On a tracked mower each track hangs outside a 4.76 mm side wall, with its middle 94.8 mm outboard of the wall's inner face. The ground's push on it must reach the rear cross tube without folding the wall; take 1,770 N upward at the track's middle. Taking y rearward from the middle road wheel and z from the ground, the track beam's top meets the wall's outside at z = 140. The tube, 25.4 mm in y by 50.8 mm in z, ends square to the wall with its centre at y = 353.3, z = 290, and the wall ends at y = 366. A gearbox lies on the wall's inside, within 33 mm of (198, 296) and 53 mm of (295, 386). Moving rod ends pass 21 mm inside the wall. Yearly need: 800.

The job is to carry a bending moment up the wall, so thickness counts most. The part is one flat plate of 12.7 mm S235, laser-cut and welded against the wall. The load acts 94.8 + 6.4 = 101 mm from the plate's middle and gives 179 N m. The narrowest section, just under the tube, is 31.4 mm wide: 31.4 × 12.7² / 6 = 844 mm³, or 212 MPa against a yield of 235. On its own, an 8 mm plate would reach about 520 MPa there and yield. At 12.7 mm it also stays clear of the rod ends.

The foot is 50 mm wide and starts at z = 130, just below the beam's top, so the moment enters directly. The leg then leans back, behind the gearbox, to the tube. The head covers the tube's whole end, with 6 mm of land in front and above for the weld, and a 20 mm radius eases the inner corner.

CAD program (build123d, mm):

```python
"""Wall stiffener. Inside the wall, from the track beam up behind the whole end of the rear cross tube; it carries the track's overhang.
Drawn lying flat: x here is the brief's y, y is the brief's z, and the thickness runs along z."""

from build123d import *

WALL_REAR = 366
CROSS_W = 25.4
CROSS_H = 50.8
REAR_CROSS = (WALL_REAR - CROSS_W / 2, 290)
STIFFENER_T, STIFFENER_W, STIFFENER_FOOT, STIFFENER_LAND = 12.7, 50, (288, 130), 6


def outline(*corners):
    """A polygon face; a corner (x, y, r) is rounded."""
    face = Face(Wire.make_polygon([c[:2] for c in corners]))
    for x, y, *r in corners:
        if r:
            face = face.fillet_2d(r[0], [face.vertices().sort_by_distance((x, y, 0))[0]])
    return face if face.normal_at().Z > 0 else -face


(y0, z0), half, under = STIFFENER_FOOT, STIFFENER_W / 2, REAR_CROSS[1] - CROSS_H / 2
front, top = WALL_REAR - CROSS_W - STIFFENER_LAND, under + CROSS_H + STIFFENER_LAND
with BuildPart() as stiffener:
    extrude(outline((y0 - half, z0, 3), (y0 + half, z0, 3), (WALL_REAR, under, 10), (WALL_REAR, top, 3), (front, top, 3), (front, under, 20)), STIFFENER_T)

result = stiffener.part
```
